Two 47 mm bearings of an electric cylinder's screw must be held by their outer rings against a shoulder, and whatever holds them takes up to 12 kN of push. Measured back from the rear bearing's face, the aluminium block round them has an M50 x 1.5 thread from 1 to 9 mm and a brass-tipped M5 set screw that presses inward at 5 mm. In the middle turn the bearing's inner ring, 26 mm across, and a 29 mm locknut that ends at 9 mm, where a 48 mm coupling hub begins. The place is dry and closed, and 400 are needed each year.

All the push passes through a short thread, so the retainer is a turned ring of 42CrMo4. Its clamping face and thread are cut in one chucking, which keeps them square and loads the bearing evenly.

It is 8 mm long and ends 1 mm before the hub. A 46 mm nose, 1 mm long, enters ahead of the thread and presses on the outer ring. The 31 mm bore leaves 1 mm round the locknut and stays clear of the inner ring.

With 1 mm chamfers at both ends, 5 mm of full thread remain. The ring's thread would shear at 48.4 mm, the inner diameter of the block's thread, where it fills about three quarters of that length. Over 0.75 × π × 48.4 × 5 = 570 mm², 12 kN gives a mean shear of 21 MPa, which the aluminium block can take too.

There is no room for a hexagon, so four 3 mm holes on a 42 mm circle take a face spanner. The M5 screw bears on the thread and locks it. The ring is blackened.

The part in OpenSCAD (millimetres):

```openscad
// Retainer.

$fn = 96;

DRILL_ANGLE = 140;
RETAINER_M = 50;
RETAINER_L = 8;
RETAINER_NOSE_D = 46;
RETAINER_NOSE_L = 1;
RETAINER_BORE = 31;  // the locknut stands proud of it, and keeps the turning hub off

// for a face spanner
PIN_HOLE_D = 3;
PIN_HOLE_DEEP = 3;
PIN_HOLE_PCD = 42;

eps = 0.01;

RETAINER_OUTSIDE = [
    [RETAINER_NOSE_D, 0],
    [RETAINER_NOSE_D, RETAINER_NOSE_L],
    [RETAINER_M - 2, RETAINER_NOSE_L],
    [RETAINER_M, RETAINER_NOSE_L + 1],
    [RETAINER_M, RETAINER_L - 1],
    [RETAINER_M - 2, RETAINER_L]
];

// A turned solid, filled in to the axis, from the (diameter, z) corners of its outside.
module room(outline) {
    rotate_extrude()
        polygon(concat(
            [[0, outline[0][1]]],
            [for (p = outline) [p[0] / 2, p[1]]],
            [[0, outline[len(outline) - 1][1]]]
        ));
}

// A blind hole that ends in the drill's point; z points out of the metal.
module drilled(d, depth) {
    point = d / 2 / tan(DRILL_ANGLE / 2);
    rotate_extrude()
        polygon([[0, eps], [d / 2, eps], [d / 2, -depth], [0, -depth - point]]);
}

difference() {
    room(RETAINER_OUTSIDE);

    translate([0, 0, -eps])
        cylinder(d = RETAINER_BORE, h = RETAINER_L + 2 * eps);

    for (angle = [45 : 90 : 315])
        rotate([0, 0, angle])
            translate([PIN_HOLE_PCD / 2, 0, RETAINER_L])
                drilled(PIN_HOLE_D, PIN_HOLE_DEEP);
}
```
